Design a robot's forearm. Datum: roll axis and root face; x forward, y left, z up.

- **Root:** 62 mm pilot, ten M5 on 148. A 12 mm pin at y −35, z −60.6 reaches 14 mm into the forearm and clocks it. The motors' cables enter by a 20 mm hole at y 50, z −22.
- **Passage:** 50 mm clear along the roll axis for a torch cable.
- **Wrist axis:** across, at x 425. Its reducer seats at y −64, facing the roll axis: 48 spigot, twelve M3 on 60, 92 mm across. The head it carries sweeps 90 mm round that axis, out to y −47.5. An M8 stop pin in the beam at x 369, z 12 ends its swing.
- **Motors:** two lie crosswise at z 67, x 107 (60 square, 120 long) and x 46 (42 square, 126 long). Their plates rest at y −62 and take M6 screws at z 17.
- **Belts:** two, 10 wide, from motors to wrist at y −76.5 and −90.5, under a separate lid.

Head and tool weigh 11 kg, centred 200 mm beyond the wrist axis; any roll angle. Spatter, IP54. 600 a year.

The torch cable owns the middle, so the structure goes to one side: a beam at the right carries the wrist, and the cable lies in an open channel beside it. A356 keeps the moving mass low. Sand casting with cores gives the motor bay and the root in one piece.

The beam is a shallow tray, about 100 mm wide with a 12.5 mm floor and 6 mm rims, open outward for the belts. Rolled on its side, it bends about its weak axis. At 390 mm from the load's centre that is 11 × 9.81 × 0.39 = 42 N·m, or 16 MPa in the floor alone.

Where the head swings past, the beam is faced back to y −50, which leaves 2.5 mm of clearance and 11 mm of floor.

Both motor plates lie on one pad, milled in one pass and held to ±0.1 mm, so the belts run true. The bay has a hatch opening on the far side, through which the motors' plugs can be reached.

CAD program (CadQuery, mm):

```python
"""Forearm. Its root face is at x = 205 here; take off 205 for the brief's x."""

import math
import cadquery as cq

WRIST_X = 630
PASSAGE = 50  # for the torch cable
STOCK, DRAFT, LEAD_IN = 3, 1, 0.5  # on machined faces of castings; degrees; at the mouth of each seat
PITCH = {3: 0.5, 4: 0.7, 5: 0.8, 6: 1, 8: 1.25, 10: 1.5}
CLEAR = {3: 3.4, 4: 4.5, 5: 5.5, 6: 6.6, 8: 9, 10: 11}
SINK = {3: 6.2, 4: 7.8, 5: 9.5, 6: 11.2, 8: 14, 10: 18}
THIN = 1.9
PLATE = 4.76
A4_STOP_ANGLE = 60
DRUM_MOUTH = 184  # diameter of the root
BELT_PITCH = 5
A5_BELT = (165, 40, 30)
A6_BELT = (180, 32, 20)
ROOT_X = 205
SPOOL_FLANGE_X = 192
SPOOL_PILOT = 62
A4_PIN, A4_PIN_R, A4_SLEEVE = (12, 40), 70, (18, 13)  # the roll axis's stop pin also clocks the forearm
A4_PIN_WAY = A4_PIN[0] + 0.03
WRIST_ENTRY = (50, -22)
WRIST_ENTRY_D = 20
SEAM_Y = -75
BEAM_Y = -48.5
TRAY_Y = -61
FORK_Y = 79
TIP_R = 50
SWING_D, SWING_Y = 196, -50  # the beam is faced where the wrist head swings past
TIP_BOSS, TIP_BOSS_Y, TIP_BOSS_ANGLE = (13, 53), -65, -7  # carries the zero mark of the wrist axis: across, radius of its top
BEAM_POINTS_X, BEAM_POINT_ANGLES, BEAM_POINT_Y = (283, 297), (109, 120), -60  # two pairs of small holes in the beam's underside
ROOT_DISC = [(0, ROOT_X - STOCK), (DRUM_MOUTH, ROOT_X - STOCK), (DRUM_MOUTH, 218), (150, 232), (0, 232)]
BEAM = [(221, -31, 15), (315, -6, 40), (404, -58, -55), (WRIST_X, 0, TIP_R), (345, -92, 200), (244, 70, 38)]
FORK = [(215, -45, 7), (326, -34, 18), (385, 76, 11), (356, 81, 25), (242, 72, 34)]
BEAM_RAMP = [(340, 40, 5), (432, BEAM_Y + 60, 60), (700, BEAM_Y + 5, 5), (700, 40, 5)]
FORK_NOSE = ((398, 0, 83), (0.72, 0.32, 0.61))  # a point on the facet over the far prong, and its normal
FORK_EDGE, CHANNEL_R, CHANNEL_FLARE = 4, 30, [(0, 352), (59, 352), (90, 385), (90, 410), (0, 410)]
MOTOR_BAY = [(224, 41, 6), (348, 41, 6), (348, 93, 6), (240, 77, 22)]
PRONG_ROOM, PRONG_Y = [(223, -37, 7), (320, -33, 11), (346, 38, 8), (223, 39, 7)], (36, 72)
BEAM_POCKET, BEAM_POCKET_Y, ROOT_THREAD = [(238, -31, 6), (322, -31, 6), (342, 1, 6), (238, 1, 6)], -40, (5, 15)
HATCH, HATCH_LAP = [(240, -24, 6), (314, -24, 6), (332, 42, 6), (240, 42, 6)], 11
RIM = 6
SIDE_BOSS_D = 13
SIDE_GRIP = 9.5
SIDE_SCREWS = [(217, -33), (216, 62), (383, 4), (562, -28), (450, 82), (585, 53), (670, 14)]
WRIST_MOTOR_Z = 67
PLATE_SCREW_Z = 17
PLATE_PAD, PLATE_PAD_Y = (128, 30, 4, 284, 21), -62  # the faced pad that both motor plates lie on: length, width, corner, middle
A5_SEAT = 64
A5_WALL = 70
A5_WALL_D = 72
A5_SPIGOT = 48
A5_POCKET = 94
STOP_PIN = (12, 15, 8, 9)
ZERO_MARK = (3, 1.5)  # drilled points that a gauge finds when an axis is zeroed
X, Y, Z = cq.Vector(1, 0, 0), cq.Vector(0, 1, 0), cq.Vector(0, 0, 1)


def at(point, way, across=None):
    """A place at point, with its z along way and its x along across."""
    way = cq.Vector(way).normalized()
    if across is None:
        across = Y if abs(way.x) > 0.99 else X - way * way.x
    return cq.Location(cq.Plane(cq.Vector(point), across, way))


def pos(x, y, z=0):
    return cq.Location((x, y, z))


def polar(r, angle):
    return r * math.cos(math.radians(angle)), r * math.sin(math.radians(angle))


def circle_of(place, d, count, z=0, start=0, skip=()):
    """Places evenly spaced on a circle of diameter d."""
    return [place * pos(*polar(d / 2, start + 360 * k / count), z) for k in range(count) if k not in skip]


def pitch_r(teeth):
    return teeth * BELT_PITCH / (2 * math.pi)


def centres(belt):
    """The distance at which a belt is taut on its two pulleys."""
    free = (belt[0] - (belt[1] + belt[2]) / 2) * BELT_PITCH / 4
    return free + math.sqrt(free ** 2 - (pitch_r(belt[1]) - pitch_r(belt[2])) ** 2 / 2)


OVER, ALONG, ACROSS = cq.Location((0, 0, 0), (1, 0, 0), 180), at((0, 0, 0), X), at((0, 0, 0), -Y)
BASE = cq.Location()
A5_MOTOR_X, A6_MOTOR_X = (WRIST_X - math.sqrt(centres(belt) ** 2 - WRIST_MOTOR_Z ** 2) for belt in (A5_BELT, A6_BELT))
A5_MOTOR_AT, A6_MOTOR_AT = (at((x, PLATE_PAD_Y, WRIST_MOTOR_Z), -Y, -Z) for x in (A5_MOTOR_X, A6_MOTOR_X))
A5_AT = pos(WRIST_X, 0, 0) * ACROSS
A4_PIN_AT = ALONG * pos(*polar(A4_PIN_R, A4_STOP_ANGLE + 180), SPOOL_FLANGE_X)
A5_PIN_AT = at((WRIST_X - 56, SWING_Y, 12), Y)
TIP_BOSS_AT = (
    pos(WRIST_X, TIP_BOSS_Y, 0)
    * cq.Location((0, 0, 0), (0, 1, 0), -TIP_BOSS_ANGLE)
    * pos(TIP_BOSS[1], 0, 0)
    * cq.Location((0, 0, 0), (0, 0, 1), 2 * DRAFT)
    * ALONG
)
BEAM_POINTS = [
    *(at((x, BEAM_POINT_Y, BEAM[0][1] - BEAM[0][2]), -Z) for x in BEAM_POINTS_X),
    *(ACROSS * pos(*BEAM[2][:2], -BEAM_POINT_Y) * cq.Location((0, 0, 0), (0, 0, 1), a) * at((-BEAM[2][2], 0, 0), -X)
      for a in BEAM_POINT_ANGLES),
]
FORE_MARKS = [at((ROOT_X + 5, 0, -DRUM_MOUTH / 2), -Z), TIP_BOSS_AT]
ROOT_SCREWS = circle_of(ALONG * OVER, 148, 12, -ROOT_X, 15, skip=(5, 6))
# sets of screws: thread, length, grip, places of the heads
A5_PLATE_SCREWS, A6_PLATE_SCREWS = (
    (6, 16, PLATE, [place * pos(WRIST_MOTOR_Z - PLATE_SCREW_Z, s * 16, PLATE) for s in (-1, 1)])
    for place in (A5_MOTOR_AT, A6_MOTOR_AT)
)
SIDE_COVER_SCREWS = (4, 16, SIDE_GRIP, [at((x, SEAM_Y - SIDE_GRIP, z), -Y) for x, z in SIDE_SCREWS])
HATCH_SCREWS = (4, 10, THIN, [at((x, FORK_Y + THIN, z), Y) for x, z in ((232, -32), (321, -33), (341, 49), (232, 50))])
A5_CASE_SCREWS = (3, 3.2, circle_of(A5_AT, 60, 12, A5_SEAT + 3.2))  # thread, grip, places


def copies(solid, places):
    return cq.Compound.makeCompound([solid.moved(place) for place in places])


def turned(corners, place=BASE):
    """A round piece, from the diameters and heights of its half section."""
    profile = cq.Workplane("XZ").polyline([(d / 2, z) for d, z in corners]).close()
    return profile.revolve(360, (0, 0, 0), (0, 1, 0)).val().moved(place)


def rod(d, z0, z1, place=BASE):
    return cq.Workplane("XY", origin=(0, 0, z0)).circle(d / 2).extrude(z1 - z0).val().moved(place)


def beyond(place):
    """All that lies above the XY plane of a place."""
    return cq.Workplane("XY").rect(2000, 2000).extrude(1000).val().moved(place)


def seat(d, depth, place):
    """A bore that goes down from the face at place, with its lead-in."""
    return turned([(0, -depth), (d, -depth), (d, -LEAD_IN), (d + 2 * LEAD_IN, 0), (d + 2 * LEAD_IN, STOCK + 1), (0, STOCK + 1)], place)


def outline(circles, z, inset=0):
    """A taut line round the circles, at height z."""
    rings, lines = [(x, y, r - inset) for x, y, r in circles], []
    for (ax, ay, ra), (bx, by, rb) in zip(rings, rings[1:] + rings[:1]):
        turn = math.atan2(by - ay, bx - ax) - math.asin((rb - ra) / math.hypot(bx - ax, by - ay))
        out_x, out_y = math.sin(turn), -math.cos(turn)
        lines.append(((ax + out_x * ra, ay + out_y * ra), (bx + out_x * rb, by + out_y * rb)))
    path = cq.Workplane("XY", origin=(0, 0, z)).moveTo(*lines[0][0])
    for (_, end), (after, _) in zip(lines, lines[1:] + lines[:1]):
        path = path.lineTo(*end).tangentArcPoint(after, relative=False)
    return path.close()


def oblong(length, width, r, x=0, y=0):
    return [(x + i * (length / 2 - r), y + j * (width / 2 - r), r) for i, j in ((-1, -1), (1, -1), (1, 1), (-1, 1))]


def slab(circles, z0, z1, place=BASE, draft=0, edge=0, inset=0):
    """An outline drawn out from z0 to z1, narrowing by the draft, its far edge rounded."""
    solid = outline(circles, z0, inset).extrude(abs(z1 - z0), taper=draft)
    if edge:
        solid = solid.faces(">Z").edges().fillet(edge)
    if z1 < z0:
        solid = solid.mirror("XY", (0, 0, z0))
    return solid.val().moved(place)


def tapped_hole(m, depth):
    """A blind thread down from the origin, with its core hole and the drill's point."""
    core = round(m - PITCH[m] + 0.001, 1)
    end = depth + 2 * PITCH[m]
    return turned([(0, 0), (m, 0), (m, -depth), (core, -depth), (core, -end), (0, -end - core / 2 * math.tan(math.radians(20)))])


def zero_marks(places):
    return copies(rod(ZERO_MARK[0], -ZERO_MARK[1], 1), places)


def tapped(m, length, grip, spots):
    """The blind threads that the screws go into."""
    return copies(tapped_hole(m, length - grip + 2 * PITCH[m]), [spot * pos(0, 0, -grip) for spot in spots])


def cleared(m, grip, spots, sunk):
    """The holes that the screws pass, counterbored for their heads."""
    d, low = CLEAR[m], -grip - 0.01
    return copies(turned([(0, low), (d, low), (d, 0), (SINK[m], 0), (SINK[m], sunk), (0, sunk)]), spots)


def side_bosses(y0, y1):
    return copies(rod(SIDE_BOSS_D, y0, y1), [at((x, 0, z), Y) for x, z in SIDE_SCREWS])


nose = at(*FORK_NOSE)

fork = (
    cq.Workplane(obj=slab(FORK, CHANNEL_R + 12, -FORK_Y, ACROSS, DRAFT))
    .cut(beyond(nose))
    .faces()
    .filter(lambda face: face.geomType() == "PLANE" and face.normalAt().y > 0.2)
    .edges()
    .fillet(FORK_EDGE)
    .cut(cq.Workplane("XY").box(500, CHANNEL_R - 10 + 60, 84, centered=False).translate((0, -60, -70)))
)

bay = (
    cq.Workplane(obj=slab(MOTOR_BAY, 80, -PRONG_Y[1], ACROSS, edge=4))
    .cut(beyond(nose * pos(0, 0, -5)))
    .union(slab(PRONG_ROOM, 1 - PRONG_Y[1], -PRONG_Y[0], ACROSS, edge=4))
    .union(slab(HATCH, -60, -100, ACROSS))
    .cut(side_bosses(-100, TRAY_Y + 2))
)

tray = (
    cq.Workplane(obj=slab(BEAM, 90, -TRAY_Y, ACROSS, inset=RIM))
    .cut(slab(oblong(*PLATE_PAD), 0, 2 - PLATE_PAD_Y, ACROSS))
    .cut(side_bosses(-100, 0))
    .cut(rod(2 * TIP_R, 0, A5_WALL - 1, A5_AT))
    .cut(rod(A5_WALL_D - 2, 0, A5_WALL + 2, A5_AT))
)

root_disc = (
    cq.Workplane(obj=turned(ROOT_DISC, ALONG))
    .edges(cq.selectors.BoxSelector((217, -1, -1), (219, 1, 1)))
    .fillet(8)
    .faces(">X")
    .edges()
    .fillet(10)
)

casting = (
    cq.Workplane(obj=slab(BEAM, -SEAM_Y + 2, CHANNEL_R - 2, ACROSS, DRAFT))
    .cut(slab(BEAM_RAMP, -80, 130))
    .union(fork)
    .cut(slab([(0, -100, CHANNEL_R + 1), (0, 0, CHANNEL_R)], 200, 420, ALONG))
    .cut(turned(CHANNEL_FLARE, ALONG))
    .union(root_disc)
    .union(slab([(0, 0, TIP_BOSS[0] / 2), (-20, 0, TIP_BOSS[0] / 2 + 1)], -5, 0, TIP_BOSS_AT, edge=1))
    .cut(beyond(at((0, SEAM_Y - 2, 0), -Y)))
    .cut(turned([(0, 190), (PASSAGE + 2, 190), (PASSAGE + 2, 228), (PASSAGE + 8, 233), (0, 233)], ALONG))
    .cut(bay)
    .cut(tray)
    .cut(slab(BEAM_POCKET, 70, -BEAM_POCKET_Y, ACROSS, edge=4))
    .cut(slab(HATCH, -FORK_Y, -100, ACROSS, inset=-HATCH_LAP - 1))
)

fore = (
    casting
    .cut(beyond(at((0, SEAM_Y, 0), -Y)))
    .cut(beyond(at((ROOT_X, 0, 0), -X)))
    .cut(seat(SPOOL_PILOT, 5, at((ROOT_X, 0, 0), -X)))
    .cut(slab(oblong(*PLATE_PAD), -PLATE_PAD_Y, -SEAM_Y, ACROSS, inset=-1))
    .cut(rod(WRIST_ENTRY_D, 200, 222, ALONG * pos(*WRIST_ENTRY)))
    .cut(rod(SWING_D, 0, -SWING_Y, A5_AT))
    .cut(rod(A5_POCKET, 0, A5_SEAT, A5_AT))
    .cut(rod(A5_WALL_D, A5_WALL, -SEAM_Y, A5_AT))
    .cut(seat(A5_SPIGOT, 10, A5_AT * pos(0, 0, A5_SEAT) * OVER))
    .cut(cleared(*A5_CASE_SCREWS, 4))
    .cut(zero_marks(FORE_MARKS + BEAM_POINTS))
    .cut(copies(tapped_hole(*ROOT_THREAD), ROOT_SCREWS))
)
for screws in (SIDE_COVER_SCREWS, HATCH_SCREWS, A5_PLATE_SCREWS, A6_PLATE_SCREWS):
    fore = fore.cut(tapped(*screws))
fore = (
    fore
    .cut(rod(STOP_PIN[2], TRAY_Y - SWING_Y, 0, A5_PIN_AT))
    .cut(rod(A4_PIN_WAY, 0, A4_PIN[1] - A4_SLEEVE[1] + 2, A4_PIN_AT))
)

result = fore
```
